- End of a tubular drive shaft that turns a screw jack at 550 rpm; 160 a year.
- Tube: mild steel, 31.75 mm outside, 25.75 mm bore. The joint to it is permanent.
- Coupling: clamp hub with 20 mm bore and keyway, 64 mm long. Half of it sits on this part, and it must slide right back onto it so that the jack can be put in from below, past the end of the shaft.
- Key: 6 x 6 x 22, round-ended.
- Torque: about 8 N m in normal lifting, up to 38 N m if one jack jams.
- The shaft goes in endwise, through 48 and 50 mm holes in the frame.
- Dry, indoors.

The coupling sets the length. To slide back whole it needs 64 mm of plain shaft, so the journal is 68 mm long, turned to 19.98 mm for a 20 mm bore.

Torque is no trouble: 38 N m in a 20 mm shaft is 16 x 38,000/(π x 20³) = 24 MPa, perhaps twice that at the key's seat. That lets me choose the steel for the joint. S355 welds to a mild steel tube without preheating, which a harder shaft steel would want.

Next to the journal is a collar, 31 mm in diameter and 16 mm long, that butts against the tube and takes the weld. A 25.5 mm spigot reaches 20 mm into the bore. With 0.25 mm of play it goes in by hand and still keeps the stub in line while it is welded.

The key's seat is 3.5 mm deep and starts 4 mm from the end, so the key lies within the coupling's half. All of it is turned from bar, and only the seat is milled.

The part in CadQuery (millimetres):

```python
"""Line stub."""

import cadquery as cq

PRESS = 0.02
STUB_D = 20
KEY, KEY_L, KEY_SINK, KEY_AT = 6, 22, 3.5, 15  # DIN 6885 A
LINE_STUB_L, LINE_STUB_COLLAR, LINE_STUB_SPIGOT, LINE_TUBE_D, LINE_TUBE_WALL = 68, 16, 20, 31.75, 3


def turn(d, z, length, end):
    """A cylinder from z upwards, chamfered at one end."""
    return (
        cq.Workplane("XY", origin=(0, 0, z))
        .circle(d / 2)
        .extrude(length)
        .faces(end)
        .edges()
        .chamfer(1)
    )


def key_seat(d, z, length=KEY_L, width=KEY, sink=KEY_SINK):
    return cq.Workplane("YZ", origin=(d / 2 - sink, 0, z)).slot2D(length, width, 90).extrude(width)


spigot, collar = LINE_TUBE_D - 2 * LINE_TUBE_WALL - 0.25, LINE_STUB_L + LINE_STUB_COLLAR
piece = (
    turn(STUB_D - PRESS, 0, LINE_STUB_L, "<Z")
    .union(turn(31, LINE_STUB_L, LINE_STUB_COLLAR, "<Z"))
    .union(turn(spigot, collar, LINE_STUB_SPIGOT, ">Z"))
    .cut(key_seat(STUB_D, KEY_AT))
)

result = piece
```
